Above each drive wheel of our robot we need one piece that carries the rocker's stop, holds the side of the skirt and keeps loose leads off the tyre. The same piece should fit left and right, turned by 180 degrees; 40 a year.

Distances: x ahead of the axle, y out from the robot's centre, z above the floor.

- Frame bar: outboard face at y 187.5, z 253.5 to 278.5, M6 threads at x ±45, z 266.
- Tyre: 200 mm across, y 235 to 285, axle at z 100; it rises by 8 mm.
- Stop: a rubber buffer, 25 mm across with an M6 stud 6 mm long, hangs from z 232 at x 45, y 218. It takes up to 1,500 N upward.
- Skirt: 3 mm plastic, outside at y 366.2 at z 218, leaning inward by 6.5 degrees toward the floor. One M4 screw comes in square to it at x 0.

Bar, buffer and skirt want three faces at different angles, which one bent sheet gives: 4 mm S235, laser cut, bent and powder coated.

A flange turned up along the bar takes the two M6 screws. The buffer pushes 28.5 mm outside the flange's middle, so 1,500 N bends the root with 43 N m. Spread over its 136 mm width that is 118 MPa; beside the buffer it is more, to be tested.

The level part lies 32 mm above the tyre, or 24 mm when that rises. At each end a wing is bent down by 60 degrees and drops about 38 mm, so a hanging lead is turned away before it meets the tread.

A tongue 30 mm wide runs out to the skirt. Its tip is bent by 96.5 degrees to lie parallel with the leaning wall, and has the M4 thread.

Buffer threads at x +45 and -45 let one piece serve both sides.

The model, in CadQuery:

```python
"""Bridge. x runs ahead from the axle, y out from the robot's centre, and z up from the underside of the level part, which lies 232 above the floor."""

import math
import cadquery as cq

WALL = 3  # formed ABS
FAR = 1500  # beyond every piece
SKIRT_TOP = 234
SKIRT_DRAFT = 6.5
SKIRT_HALF = 368  # half width at the top
SIDES = (1, -1)  # left, right
SKIRT_SCREW_Z = 218  # the middle screw, at x = 0
TRACK = 520
GEAR_Y = 195  # output face of the gearbox; lengths along the axle count outward from here
CARRIER_T = 19
ROCKER_Y = GEAR_Y + CARRIER_T
ROCKER_T = 8
HORN_X = 45
BRIDGE_Z = 232
BRACE_Z = 266
BRACE_SCREW = 45
STEEL = 4
K_FACTOR = 0.38
TUBE = 25
RAIL_Y = 200
BRACE_Y = RAIL_Y - TUBE / 2


def allowance(t, angle):
    return math.radians(abs(angle)) * t * (1 + K_FACTOR)


def gain(t, angle):
    """By this much a leg, measured to the corner of the sheet's middle plane, is shorter in the blank."""
    return 1.5 * t * math.tan(math.radians(abs(angle) / 2)) - allowance(t, angle) / 2


def folded(blank, t, bends=(), taps=()):
    """A blank, bent and tapped. taps: (the plane of the mouth, the thread or the size of a drilled or reamed hole)."""
    body = cq.Workplane("XY").placeSketch(blank).extrude(t)
    for at, way, angle in bends:
        at, way, half = cq.Vector(*at, 0), cq.Vector(*way, 0), allowance(t, angle) / 2

        def beyond(x):
            plane = cq.Plane(at + way * x, way, (0, 0, 1))
            return cq.Workplane(plane).box(FAR, 2 * FAR, 2 * FAR, centered=(False, True, True))

        hinge = at - way * half + cq.Vector(0, 0, 2 * t if angle > 0 else -t)
        hinge_end = hinge + way.cross(cq.Vector(0, 0, math.copysign(1, angle)))
        flange = body.intersect(beyond(half)).translate(way * (-2 * half))
        root = flange.faces(cq.selectors.DirectionMinMaxSelector(way, False)).val()
        corner = cq.Solid.revolve(root, abs(angle), hinge, hinge_end)
        body = (
            body.cut(beyond(-half))
            .union(cq.Workplane(obj=corner), tol=1e-4)
            .union(flange.rotate(hinge, hinge_end, abs(angle)), tol=1e-4)
        )
    for seat, size in taps:
        body = body.cut(cq.Workplane(seat).workplane(offset=-t / 2).circle(size / 2).extrude(t, both=True))
    return body


def skirt_tab(top, hole_z, play):
    """For a tab that hangs inside the skirt from a level sheet: its bend line from the skirt's outside at the screw, its length, and the mouth of its thread."""
    draft = math.radians(SKIRT_DRAFT)
    normal = cq.Vector(0, math.cos(draft), -math.sin(draft))
    mouth = cq.Vector(0, 0, hole_z - top + STEEL) - normal * (WALL + play)
    middle = mouth - normal * (STEEL / 2)
    drop = STEEL / 2 - middle.z
    line = middle.y + drop * math.tan(draft) - gain(STEEL, 90 + SKIRT_DRAFT)
    return line, drop + 8, cq.Plane(mouth, (1, 0, 0), normal)


def bridge_flat():
    """Screwed to the brace, it guards the tyre and carries the skirt and a stop of the rocker."""
    skirt = SKIRT_HALF - (SKIRT_TOP - SKIRT_SCREW_Z) * math.tan(math.radians(SKIRT_DRAFT))
    line, tab, mouth = skirt_tab(BRIDGE_Z + STEEL, SKIRT_SCREW_Z, 0.05)
    near, far = TRACK / 2 - 30, TRACK / 2 + 32
    flange = BRACE_Y + STEEL / 2 + gain(STEEL, 90)
    screw = flange - (BRACE_Z - BRIDGE_Z - STEEL / 2 - gain(STEEL, 90))
    edge = [(68, screw - 10), (68, near), (128, near), (128, far), (50, far), (15, far + 35), (15, skirt + line + tab)]
    blank = (
        cq.Sketch()
        .polygon([*edge, *((-x, y) for x, y in edge[::-1]), edge[0]])
        .vertices()
        .fillet(4)
        .reset()
        .push([(-BRACE_SCREW, screw), (BRACE_SCREW, screw)])
        .circle(3.5, mode="s")
        .reset()
    )
    bends = [
        ((0, flange), (0, -1), 90),
        ((0, skirt + line), (0, 1), -90 - SKIRT_DRAFT),
        *(((end * 84, 0), (end, 0), -60) for end in SIDES),
    ]
    taps = [
        (cq.Plane(mouth.origin + cq.Vector(0, skirt, 0), (1, 0, 0), mouth.zDir), 4),
        *((cq.Plane((x, ROCKER_Y + ROCKER_T / 2, STEEL), (1, 0, 0), (0, 0, 1)), 6) for x in (-HORN_X, HORN_X)),
    ]
    return blank, STEEL, bends, taps


result = folded(*bridge_flat())
```
